- Covers the LED openings of a tail lamp on the flat side of a robot's console, left and right.
- Datum: the top opening's centre; x rearward, z up, in mm along the surface.
- Openings, 9 mm each: (0,0), (14,-43), (29,-86), (43,-129), (28,-184), (-11,-203).
- A raised ledge runs 11 mm below the last two.
- The lamp shines red, and its module sits behind the wall.
- Rain must stay out of the openings; sun, washing, -10 to 45 °C.
- 200 a year.

The openings form an L, four down the long leg and two along the short one. The lens follows them as a band about 16 mm wide, with at least 3 mm round every opening for the bond that keeps water out. Its lower edge stops 3 mm above the ledge.

The surface is flat, so a flat lens will do: red acrylic 2 mm thick, cut by laser, which leaves a clean edge and needs no tool. Acrylic stands up to sunlight.

The plate has no holes, steps or front face. Turned over, the same piece fits the other side of the vehicle, so one outline serves both lamps. The corners are rounded to 2 mm, since sharp ones chip and lift first.

CAD program (CadQuery, mm):

```python
"""Tail lamp lens."""

import math
import cadquery as cq

POD_TAPER = 12
TAIL_LAMP = [(493, 1044), (508, 1049), (573, 850), (478, 803), (471, 817), (553, 858)]
TAIL_LEDS = [(508, 1024), (522, 981), (536, 938), (550, 895), (535, 840), (497, 821)]
LENS_T = 2


def tail_lamp_outline():
    """The tail lamp's L as it lies on the console's flat side, about the top opening's centre: x rearward, y up (the brief's z)."""
    stretch = 1 / math.cos(math.radians(POD_TAPER))
    return [((x - TAIL_LEDS[0][0]) * stretch, z - TAIL_LEDS[0][1]) for x, z in TAIL_LAMP]


result = (
    cq.Workplane("XY")
    .polyline(tail_lamp_outline())
    .close()
    .extrude(LENS_T)
    .edges("|Z")
    .fillet(2)
)
```
